Three glass necks on a laboratory condenser take hoses, two for cooling water and one for vacuum. One nozzle design serves all. Heights are from the nozzle's foot, which rests on a gasket with a 6 mm bore.

- A screw cap holds it down. The cap's hole is 8.2 mm and its top is at 4 mm, 20 mm across.
- A polypropylene ring, 12 mm outside, 7.8 mm bore and 2 mm thick, is fixed round the foot after the nozzle has passed through the cap.
- Hose: 8 mm bore, wall up to 4 mm. It should leave sideways, since the necks stick out already.
- Water at 1 bar, or full vacuum with acetone and ethanol vapour. Clear bore at least 3.5 mm.
- 3,000 a year.

A straight nozzle would add its whole length to a neck that already sticks out, so this is a right-angled elbow. The stem is 7.8 mm, to suit the ring and pass through the cap. The barb's centre is 13 mm up. That leaves 4.5 mm between the 9 mm barbs and the cap, enough for the hose wall.

Two barbs stretch the 8 mm hose by 1 mm. Behind them lies a short plain neck, 7.4 mm across, where the hose can close again.

Polypropylene stands both solvents, and the ring can be welded to it. The mould parts in the elbow's plane, and two core pins meet in the bend. The pins taper, so the bore is 4 mm at its narrowest, inside the elbow, and 5 mm at the hose end. The wall there is still 1.1 mm.

The model, in FreeCAD:

```python
"""Hose nozzle. Elbow with a 9 mm barb for hose of 8 mm bore."""

import FreeCAD as App
import Part
from FreeCAD import Vector

NOZZLE_D = 7.8


def turned(points):
    """An (r, z) outline revolved about z."""
    corners = [Vector(r, 0, z) for r, z in points]
    face = Part.Face(Part.makePolygon(corners + corners[:1]))
    return face.revolve(Vector(0, 0, 0), Vector(0, 0, 1), 360)


def filled(profile):
    """All that lies between an open profile and the axis."""
    return turned([(0, profile[0][1])] + profile + [(0, profile[-1][1])])


NOZZLE_RISE, BARB_L = 13, 16
BARB = App.Placement(Vector(0, 0, NOZZLE_RISE), App.Rotation(Vector(0, 1, 0), 90))
NOZZLE_BORES = [(2.6, 0), (2.4, NOZZLE_RISE + 1), (1.2, NOZZLE_RISE + 2.3)], [(2, 0), (2.5, BARB_L)]

nozzle = Part.makeCylinder(NOZZLE_D / 2, NOZZLE_RISE)
dome = Part.makeSphere(NOZZLE_D / 2, Vector(0, 0, NOZZLE_RISE), Vector(0, 0, 1), 0, 90, 360)
nozzle = nozzle.fuse(dome).removeSplitter()

barb = filled([(3.7, 0), (3.7, 6), (4.5, 6.2), (3.7, 11), (4.5, 11.2), (3.6, BARB_L)])
nozzle = nozzle.fuse(barb.transformed(BARB.toMatrix())).removeSplitter()
nozzle = nozzle.cut(filled(NOZZLE_BORES[1]).transformed(BARB.toMatrix()))
nozzle = nozzle.cut(filled(NOZZLE_BORES[0]))

result = nozzle.removeSplitter()
Part.show(result)
```
